Two of these carry a wire-mesh conveyor belt round its undriven end, at 87 rpm in warm air. The belt's 1.4 mm cross wires must run with their centres 18.2 mm from the shaft's axis, as they do at the driven end. Measured from the belt's middle, its rows of hooked links lie at 117 and 175.5 mm to each side, each 2.8 mm wide, and should not be touched. The shaft is 16 mm in diameter from a shoulder at 120 mm outward, with a flat 10 mm long and 1 mm deep centred at 134 mm. A jammed belt presses each wheel with about 165 N. 600 a year.

The cross wires ride on the rim, so its radius is 18.2 - 0.7 = 17.5 mm, a diameter of 35. The belt is pulled by teeth at its other end and only has to turn here. A smooth rim does that and needs no timing to the wires.

The wheel seats against the shaft's shoulder and is 28 mm wide, from 120 to 148 mm. It stays 1.6 mm clear of the inner row of links and far from the outer one, and bears only on cross wires.

I turn it from free-cutting steel, outside and 16 mm bore in one chucking so that they run true, then face it to length. The rim has 1 mm chamfers so that a wire moving sideways doesn't catch. One M5 thread at mid-width takes a set screw on to the shaft's flat; the wall is thick enough to keep the screw below the rim. The outside is zinc plated and the bore masked to hold its fit.

The model, in CadQuery:

```python
"""Belt wheel. z runs outward along the shaft from the face on its shoulder, 120 mm from the belt's middle."""

import cadquery as cq

WHEEL_D = 35
WHEEL_W = 28
WHEEL_SET = 14
IDLER_D = 16

wheel = (
    cq.Workplane("XY")
    .circle(WHEEL_D / 2)
    .circle(IDLER_D / 2)
    .extrude(WHEEL_W)
)
wheel = wheel.faces("<Z or >Z").edges(cq.selectors.RadiusNthSelector(1)).chamfer(1)
wheel = wheel.faces("<Z or >Z").edges(cq.selectors.RadiusNthSelector(0)).chamfer(0.5)

screw_hole = cq.Workplane("YZ").center(0, WHEEL_SET).circle(5 / 2).extrude(WHEEL_D)

result = wheel.cut(screw_hole)
```
